This part ties together the upper ends of a small plate rack and carries the handle by which a technician lifts the whole rack out.

Datum: the middle of the rack's front face, at the uprights' top ends; y runs back.
- Two upright bars, 38.1 × 9.525 mm in section, stand with their front faces on y = 0 and their centres at x = ±30.95. Each has two M4 threads in its top end, 6 mm either side of its centre, at y = 4.76.
- A bought bow handle has two M4 threaded feet, 80 mm apart. It is 48 mm high, with 40 mm clear under the bow.
- The rack's footprint is 100 × 140 mm; don't stand out beyond it.

Loaded, the rack weighs about 4 kg, with its centre of gravity 65 mm behind the front face and 170 mm below this part. Allow 100 N for a jerk. Indoor lab, 100 pieces a year.

All four fixings lie in one line near the front edge, while the load hangs well behind them. So this is a short cantilever, and I mill it from 6061 as a plate 100 × 62 × 9 mm.

The handle sits at y = 48. A 100 N jerk then pulls each of the four M4 screws with 100 × 48 / (4 × 4.76) = 252 N, which is little for M4. Moving the handle back to the centre of gravity would need a deeper plate. I accept that the rack hangs about 4° out of plumb.

The upright screws are countersunk from above. Their heads come within 0.3 mm of the front edge, because the bars' threads lie so far forward. The handle's screws enter from below through 4.5 mm holes.

Two 24 mm holes take out 22 g and leave a 20 mm web between them. The front edge also has three M3 threads.

The model, in CadQuery:

```python
"""Hotel top."""

import cadquery as cq

BOTH = (-1, 1)


def grid(xs, ys):
    return [(x, y) for x in xs for y in ys]


PITCH = {2: 0.4, 2.5: 0.45, 3: 0.5, 4: 0.7, 5: 0.8, 6: 1, 8: 1.25, 12: 1.75}
CORE = {2: 1.6, 2.5: 2.05, 3: 2.5, 4: 3.3, 5: 4.2, 6: 5, 12: 10.2}
CLEAR = {2: 2.4, 2.5: 2.9, 3: 3.4, 4: 4.5, 5: 5.5, 6: 6.6, 8: 9}
HOTEL_W = 100
HOTEL_TOP_T = 9
HOTEL_TOP_D = 62
UPRIGHT_W = 38.1
UPRIGHT_T = 9.525
UPRIGHT_X = (HOTEL_W - UPRIGHT_W) / 2
UPRIGHT_ENDS = 6
HOTEL_TOP_HOLES = (-42, 0, 42)
HANDLE_SPAN = 80
HANDLE_Y = 48


def tapped(m, grip):
    """Blind threads for screws that go in by grip."""
    thread = round(grip + 1.6 * PITCH[m], 1)
    drilled = round(thread + 1.7 * PITCH[m], 1)
    return (
        cq.Workplane("XY")
        .polyline([
            (0, 0),
            (m / 2, 0),
            (m / 2, thread),
            (CORE[m] / 2, thread),
            (CORE[m] / 2, drilled),
            (0, drilled + 0.3 * CORE[m]),
        ])
        .close()
        .revolve(360, (0, 0), (0, 1))
    )


UPRIGHT_SCREWS = grid([side * UPRIGHT_X + x for side in BOTH for x in (-UPRIGHT_ENDS, UPRIGHT_ENDS)], (UPRIGHT_T / 2,))
HANDLE_SCREWS = grid((-HANDLE_SPAN / 2, HANDLE_SPAN / 2), (HANDLE_Y,))

top = (
    cq.Workplane("XY")
    .box(HOTEL_W, HOTEL_TOP_D, HOTEL_TOP_T, centered=(True, False, False))
    .edges("|Z")
    .fillet(3)
    .faces(">Z")
    .workplane(origin=(0, 0, HOTEL_TOP_T))
    .pushPoints(grid((-22, 22), (27,)))
    .hole(24)
    .faces(">Z")
    .workplane(origin=(0, 0, HOTEL_TOP_T))
    .pushPoints(UPRIGHT_SCREWS)
    .cskHole(CLEAR[4], 2.24 * 4, 90)
    .faces(">Z")
    .workplane(origin=(0, 0, HOTEL_TOP_T))
    .pushPoints(HANDLE_SCREWS)
    .hole(CLEAR[4])
)

thread_hole = tapped(3, 4)
for x in HOTEL_TOP_HOLES:
    top = top.cut(thread_hole.translate((x, 0, HOTEL_TOP_T / 2)))

result = top
```
